A walk-behind carrier needs an edge round its foot that keeps shoes away from the wheels and takes knocks at walking speed, on wet floors as well as dry. It runs round a 12 mm steel floor plate, 876 by 1,016 mm with 158 mm corner radii, whose underside is 38 mm above the floor; at the rear a 286 mm wide opening breaks the plate's edge. The shell above is 880 by 1,020 mm outside and ends 100 mm above the floor, the lowest 25 mm must stay free for thresholds, and 20 carriers a year each need the full ring.

The ring is split into two equal halves that meet at the middle of the long sides, so one part serves front and rear, 40 a year. Each is a strip of S235, laser-cut and rolled at two corners to an inner radius of 158 mm, so that it lies against the floor plate's edge for welding. Bare S235 would rust on wet floors, so it is painted with the frame after welding.

The strip is 69 mm high, from 30 to 99 mm above the floor. That leaves 1 mm below the shell, which can be lifted off without touching it. It reaches 8 mm below the plate and hides its edge.

At 4 mm thick, its outer face stands 2 mm proud of the shell's wall, so a kerb meets the skirt before the thinner sheet. The same thickness lets it bridge the 286 mm opening at the rear, where no plate backs it.

The model, in FreeCAD:

```python
"""Skirt, drawn as the front half; z = 0 is its lower edge, 30 above the floor."""

import math

import FreeCAD as App
import Part
from FreeCAD import Vector

BODY_W = 880
BODY_L = 1020
BODY_R = 160
SHELL_T, SKIRT_T = 2, 4
SKIRT_Z, SHELL_Z, SHELL_GAP = 30, 100, 1  # the shell hangs on its deck, clear of the skirt
INNER_X, INNER_Y, INNER_R = BODY_W / 2 - SHELL_T, BODY_L / 2 - SHELL_T, BODY_R - SHELL_T


def bent(x, y, r):
    """The edges of one side of the bent sheet, from (-x, 0) round to (x, 0)."""
    m = r * (1 - math.sqrt(0.5))
    return [
        Part.LineSegment(Vector(-x, 0, 0), Vector(-x, r - y, 0)).toShape(),
        Part.Arc(Vector(-x, r - y, 0), Vector(m - x, m - y, 0), Vector(r - x, -y, 0)).toShape(),
        Part.LineSegment(Vector(r - x, -y, 0), Vector(x - r, -y, 0)).toShape(),
        Part.Arc(Vector(x - r, -y, 0), Vector(x - m, m - y, 0), Vector(x, r - y, 0)).toShape(),
        Part.LineSegment(Vector(x, r - y, 0), Vector(x, 0, 0)).toShape(),
    ]


def wall_section(t):
    """Half of the body's outline, open toward +y."""
    inner = bent(INNER_X, INNER_Y, INNER_R)
    outer = bent(INNER_X + t, INNER_Y + t, INNER_R + t)
    right = Part.LineSegment(Vector(INNER_X + t, 0, 0), Vector(INNER_X, 0, 0)).toShape()
    left = Part.LineSegment(Vector(-INNER_X, 0, 0), Vector(-INNER_X - t, 0, 0)).toShape()
    return Part.Face(Part.Wire([*outer, right, *inner[::-1], left]))


skirt = wall_section(SKIRT_T).extrude(Vector(0, 0, SHELL_Z - SHELL_GAP - SKIRT_Z))

result = skirt
Part.show(result)
```
